Eleven lines enter a robot's elbow under a cable boot, and this part must close round each of them against dust and oil mist, between the elbow's flat plate with its 32 mm hole and the boot's flange, a 70 × 46 mm slot shape with M5 screws at (±27, 0). A drain slot in the flange's underside, 4 mm wide and 2 mm deep, runs from the boot's bore to the rim at −y. From the boot's centre, the lines are 8 mm thick at (0.2, −8.0) and (8.3, −3.5), 6 mm at (2.4, 2.3) and (−1.6, 8.5), 5 mm at (5.1, 9.2), (9.1, 4.2), (−4.3, 1.5), (−7.0, −5.1), (−8.5, 6.1) and (−10.5, 0.2), and 2.5 mm at (−6.1, −10.0). They are threaded through before their plugs are fitted, and 300 sets a year are built.

Because the lines come without plugs, the seal can have closed holes and needs no slits that would leak. NBR withstands the oil mist. It is cut by laser from 3 mm sheet, so the irregular pattern needs no mould.

Each hole is 0.3 mm smaller than its line, so the rubber grips all round. The thinnest web between two holes is 1.5 mm.

The outline matches the boot's 70 × 46 mm flange, and two 5.5 mm holes pass its screws. Tightened to a 2.5 mm gap, the sheet is squeezed by 17 %, which seals it against the elbow's plate. The boot's face stays open at the drain slot, where what runs down inside the boot leaves; the grip on the lines keeps it out of the elbow. The boot then sits on rubber all over and does not rock.

The part in CadQuery (millimetres):

```python
"""Elbow boot seal."""

import math
import cadquery as cq

CLEAR = {3: 3.4, 4: 4.5, 5: 5.5, 6: 6.6, 8: 9, 10: 11, 12: 13, 16: 18, 20: 22}


def polar(r, angle):
    return r * math.cos(math.radians(angle)), r * math.sin(math.radians(angle))


BOOT_HOLES = [(-27, 0), (27, 0)]

LEADS = {  # diameter first; the two figures after it are not used here
    "J1 power": (9, 9.5, -4.5), "J1 encoder": (7, 4, -10), "J2 power": (9, -9, -5), "J2 encoder": (7, -3, -10), "J3 power": (8, 1, 9.5), "J3 encoder": (6, 0, 3), "J4 power": (5, 2.5, -4), "J4 encoder": (5, 4.5, 0.5),
    "J5 power": (5, -5, 3), "J5 encoder": (5, -5, 8), "J6 power": (5, -10.5, 1.5), "J6 encoder": (5, -9.5, 6), "user": (6, -2.5, -2.5), "air": (8, 7.5, 6), "earth": (2.5, -4, 11.5),
}
SLEEVE_LANES = {  # places of the eleven lines at the other end of their sleeve; mirrored, then turned by SLEEVE_TWIST degrees, they give those at this boot
    "J3 power": (0.8, -8), "J3 encoder": (-2.7, 2), "J4 power": (-6.2, 8.5), "J4 encoder": (-9.5, 3.1), "J5 power": (4.1, 2), "J5 encoder": (7.6, -4.2),
    "J6 power": (7.7, 7.1), "J6 encoder": (10.4, 1.5), "user": (0.6, 8.6), "air": (-7.8, -4.5), "earth": (7.3, -9.2),
}
SLEEVE_TWIST = 187
BOOT_L = 70
BOOT_W = 46
SEAL_T = 3
SEAL_GRIP = 0.3


def boot_seal(leads):
    seal = cq.Workplane("XY").slot2D(BOOT_L, BOOT_W).pushPoints(BOOT_HOLES).circle(CLEAR[5] / 2)
    for d, at in leads:
        seal = seal.moveTo(*at).circle((d - SEAL_GRIP) / 2)
    return seal.extrude(SEAL_T)


result = boot_seal([(LEADS[name][0], polar(math.hypot(u, v), SLEEVE_TWIST - math.degrees(math.atan2(v, u)))) for name, (u, v) in SLEEVE_LANES.items()])
```
